The top housing of a benchtop robot has a bent steel hood, 1 mm thick, that is open at both ends. Design the right-hand end. It becomes one piece with the hood, and the two lift off together.

Datum: front face of the hood and top of the shelf below it; distances go back and up.

The hood's outside runs from 0/0.5 through 0/121.5, 19/129.5, 254/129.5 and 283/100.5 to 283/84, where it stops. Its cut edge is 109 mm from the housing's middle, and the end may reach 110 mm.

The inner chassis is 106.5 mm wide to this side. Behind the shelf, whose edge is at 156 here, it drops to -60.5, from 162 back to 282. This must be covered too. From 112 mm outward the shelf has a turned-up lip, 10.5 mm high, whose back is at 159. In the chassis's rear wall is an M3 nut, 101 mm from the middle, at height -50.

Indoors, visible. 200 a year.

The hood is 1 mm steel, so the end is 1 mm steel too, and the two are TIG welded along the hood's edge before powder coating. The sheet is laser cut and has one bend.

The outline follows the hood's outside, with 2.5 mm radii at its bends, so the seam is even. Below the shelf's level a tongue goes down to -60.5 and covers the chassis. Its front edge is at 162, 6 mm behind the shelf, and the shell can be lifted straight up. Over the shelf the sheet stops 0.5 mm high.

At the rear a flange turns 16 mm inward. It closes the corner below the hood, stiffens the tongue and has a 3.4 mm hole for the screw at -50. It ends 1.5 mm under the hood's lip. The inside bend radius is 1.5 mm.

The model, in build123d:

```python
"""Right housing side, drawn as the left one and mirrored.

x points forward, and the hood's front face is at x = 138; y runs from the housing's middle toward this end; z goes up from the shelf's top.
"""

import math
from collections import namedtuple
from functools import cache
from build123d import *

THIN = 1
BEND_R = 1.5
FRONT = (1, 0, 0)
BACK = (-1, 0, 0)
FAR = (0, 1, 0)
BOTH = (-1, 1)
CLEARANCE = {3: 3.4, 4: 4.5, 5: 5.5, 6: 6.6, 8: 9}
COUNTERBORE = {3: 6.5, 4: 8, 5: 9.5, 8: 15}
BUTTON = "ISO7380"
Screws = namedtuple("Screws", "kind m length places")


def facing(way, *points):
    """Places whose z axis points the given way."""
    return [Plane(origin=p, x_dir=FAR if abs(way[0]) > 0.99 else None if 0 < abs(way[0]) else FRONT, z_dir=way).location for p in points]


def screws(kind, m, length, way, points, *more):
    """A set of screws: the heads bear at the points and look the given way."""
    return Screws(kind, m, length, facing(way, *points) + [p for w, ps in zip(more[::2], more[1::2]) for p in facing(w, *ps)])


HOUSING_Y, HOUSING_REAR, HOUSING_FRONT, HOUSING_TOP, HOUSING_LOW, HOUSING_STEP = 110, -145, 138, 129.5, -60.5, -24
HOUSING_LINE = [(HOUSING_FRONT, 0.5), (HOUSING_FRONT, 121.5), (119, HOUSING_TOP), (-116, HOUSING_TOP), (HOUSING_REAR, 100.5), (HOUSING_REAR, 84)]
SHELL_SCREWS = screws(BUTTON, 3, 5, BACK, [(HOUSING_REAR, s * 101, z) for s in BOTH for z in (-50, 90)], FRONT, [(HOUSING_FRONT, s * 95, 14) for s in BOTH])
SUB = Mode.SUBTRACT


def corner_arc(before, at, after, r):
    a, b = (before - at).normalized(), (after - at).normalized()
    half = math.radians(a.get_angle(b)) / 2
    return at + a * (r / math.tan(half)), at + (a + b).normalized() * (r / math.sin(half) - r), at + b * (r / math.tan(half))


def outline(*corners, r=0):
    """A sketch through corners (u, v), or (u, v, radius) where one is rounded otherwise than by r."""
    points = [Vector(c[0], c[1]) for c in corners]
    arcs = [corner_arc(points[k - 1], p, points[(k + 1) % len(points)], radius) if (radius := c[2] if len(c) > 2 else r) else (p,) for k, (p, c) in enumerate(zip(points, corners))]
    edges = []
    for arc, following in zip(arcs, arcs[1:] + arcs[:1]):
        if len(arc) > 1:
            edges.append(Edge.make_three_point_arc(*arc))
        if (arc[-1] - following[0]).length > 1e-6:
            edges.append(Edge.make_line(arc[-1], following[0]))
    face = Face(Wire(edges))
    return face if face.normal_at().Z > 0 else -face


def folded(line, t, r=BEND_R):
    """The section of a bent sheet: metal of thickness t lies to the left of the line, and each bend has the inside radius r."""
    points = [Vector(*p) for p in line]
    lefts = [Vector(0, 0, 1).cross(b - a).normalized() for a, b in zip(points, points[1:])]
    this, other = [], []
    for k, p in enumerate(points):
        a, b = lefts[max(k - 1, 0)], lefts[min(k, len(lefts) - 1)]
        q, turn = p + (a + b) * (t / (1 + a.dot(b))), a.cross(b).Z
        radii = (0, 0) if abs(turn) < 1e-6 else (r + t, r) if turn > 0 else (r, r + t)
        this.append((p.X, p.Y, radii[0]))
        other.append((q.X, q.Y, radii[1]))
    return outline(*this, *reversed(other))


def prism(axis, sketch, span, mode=Mode.ADD, at=Location()):
    """Extrudes a sketch along "x" (drawn in y, z), "y" (drawn in x, z) or "z" (drawn in x, y)."""
    low, high = sorted(span)
    plane = Plane(at * {"x": Plane.YZ.offset(low), "y": Plane.XZ.offset(-high), "z": Plane.XY.offset(low)}[axis].location)
    extrude(plane.location * sketch, amount=high - low, dir=plane.z_dir, mode=mode)


def holes(places, d, depth, start=0, mode=SUB):
    """Holes along each place's -z, from `start` to `depth` below it."""
    with Locations(*[p * Pos(0, 0, -(start + depth) / 2) for p in places]):
        Cylinder(d / 2, depth - start, mode=mode)


def cleared(group, grip, sunk=0):
    """Clearance holes through `grip` under the heads, with counterbores if the heads are sunk."""
    holes(group.places, CLEARANCE[group.m], grip)
    if sunk:
        holes(group.places, COUNTERBORE[group.m], 0, -sunk)


@cache
def make_left_housing_side():
    with BuildPart() as side:
        bend = THIN + BEND_R
        front, *roof, lip = HOUSING_LINE
        corners = [front, *[(*c, bend) for c in roof], lip, (HOUSING_REAR + bend, lip[1]), (HOUSING_REAR + bend, HOUSING_LOW), (HOUSING_STEP, HOUSING_LOW, 2), (HOUSING_STEP, front[1], 2)]
        prism("y", outline(*corners), (-HOUSING_Y, THIN - HOUSING_Y))
        prism("z", folded([(HOUSING_REAR, 16 - HOUSING_Y), (HOUSING_REAR, -HOUSING_Y), (HOUSING_REAR + 10, -HOUSING_Y)], THIN), (HOUSING_LOW, lip[1] - 1.5))
        cleared(SHELL_SCREWS, THIN)
    return side.part


with BuildPart() as side:
    add(make_left_housing_side().mirror(Plane.XZ))

result = side.part
```
